Sheets for the stator of a 3,000 rpm servo motor, stacked 80 mm long; 160 to a motor, 1.92 million a year. The stack is also the motor's outer wall.

From the shaft axis, in mm: the housings at both ends have a section 155 square, with corners cut back through (77.5, 39), (52, 52), (39, 77.5) and edges of radius 8. That clears the mounting screws, so the iron may not pass it. Four sleeves 8 across run through at (70, -35) and its quarter turns.

The rotor is 84.6 across with eight poles, each giving about 1.7 mWb. Twelve coils sit on one tooth each: 132 turns of 0.63 wire, laid by a needle that needs a way 2.4 wide. Slot insulation is 0.5 thick. Peak torque is 50 Nm.

At nearly two million sheets a year this is progressive-die work, in 0.5 mm M400-50A. The field alternates at only 200 Hz (3,000 rpm, four pole pairs), which that thickness suits.

The bore is 86 mm, leaving 0.7 mm round the rotor. A tooth gathers about 0.866 x 1.7 = 1.47 mWb. At 12 mm wide it carries 1.47 mWb / (12 x 80 mm x 0.97) = 1.6 T, just past the knee, which lies near 1.5 T in this steel. Its sides are parallel, so that value holds along its length. Teeth are commonly run so, but the coils' own field comes on top, so torque per ampere falls off toward the 50 Nm peak.

The slots run from 45 to 64.5 mm radius. Each has about 330 mm² for 82 mm² of bare copper, insulation and the needle's way. Going deeper would thin the iron behind them, which is about 10.4 mm at the corner cuts and carries 1.05 T.

Slot mouths are 3.2 mm: the needle passes, and the tooth tips still cover most of the bore. The outline follows the housings' section, and four 8 mm holes take the sleeves.

The part in CadQuery (millimetres):

```python
"""Stator lamination."""

import math
import cadquery as cq

HALF, FLAT, VALLEY, EDGE_R = 77.5, 39, 52, 8
LOBE_OUT, LOBE_ALONG = 70, 35
SHEET = 0.5
TEETH, TOOTH_W, STATOR_BORE = 12, 12, 86
SLOT_TOP, SLOT_BOTTOM, SLOT_MOUTH, SLOT_R = 45, 64.5, 3.2, 1
SLEEVE_D = 8
HALF_PITCH = 180 / TEETH
QUARTERS = (0, 90, 180, 270)


def tan(degrees):
    return math.tan(math.radians(degrees))


def turned(point, degrees):
    c, s = math.cos(math.radians(degrees)), math.sin(math.radians(degrees))
    return (point[0] * c - point[1] * s, point[0] * s + point[1] * c)


TIE_LOBES = [turned((LOBE_OUT, -LOBE_ALONG), a) for a in QUARTERS]
BODY_CORNERS = [turned(p, a) for a in QUARTERS for p in ((HALF, FLAT), (VALLEY, VALLEY), (FLAT, HALF))]


def slot_half(radius):
    """Half the width of a slot between two parallel-sided teeth."""
    return radius * tan(HALF_PITCH) - TOOTH_W / 2 / math.cos(math.radians(HALF_PITCH))


SLOT_SIDE = [
    (STATOR_BORE / 2 - 2, SLOT_MOUTH / 2),
    (SLOT_TOP, SLOT_MOUTH / 2),
    (SLOT_TOP, slot_half(SLOT_TOP)),
    (SLOT_BOTTOM, slot_half(SLOT_BOTTOM)),
]
SLOT = [(x, -y) for x, y in SLOT_SIDE] + SLOT_SIDE[::-1]

slot = (
    cq.Workplane("XY")
    .polyline(SLOT)
    .close()
    .extrude(SHEET)
    .edges("|Z")
    .filter(lambda e: abs(e.Center().x - SLOT_TOP) < 0.01)
    .fillet(SLOT_R / 2)
    .edges("|Z and >X")
    .fillet(SLOT_R)
)

sheet = (
    cq.Workplane("XY")
    .polyline(BODY_CORNERS)
    .close()
    .extrude(SHEET)
    .edges("|Z")
    .fillet(EDGE_R)
    .faces(">Z")
    .workplane(origin=(0, 0, 0))
    .hole(STATOR_BORE)
    .pushPoints(TIE_LOBES)
    .hole(SLEEVE_D)
)
for i in range(TEETH):
    sheet = sheet.cut(slot.rotate((0, 0, 0), (0, 0, 1), i * 360 / TEETH))

result = sheet
```
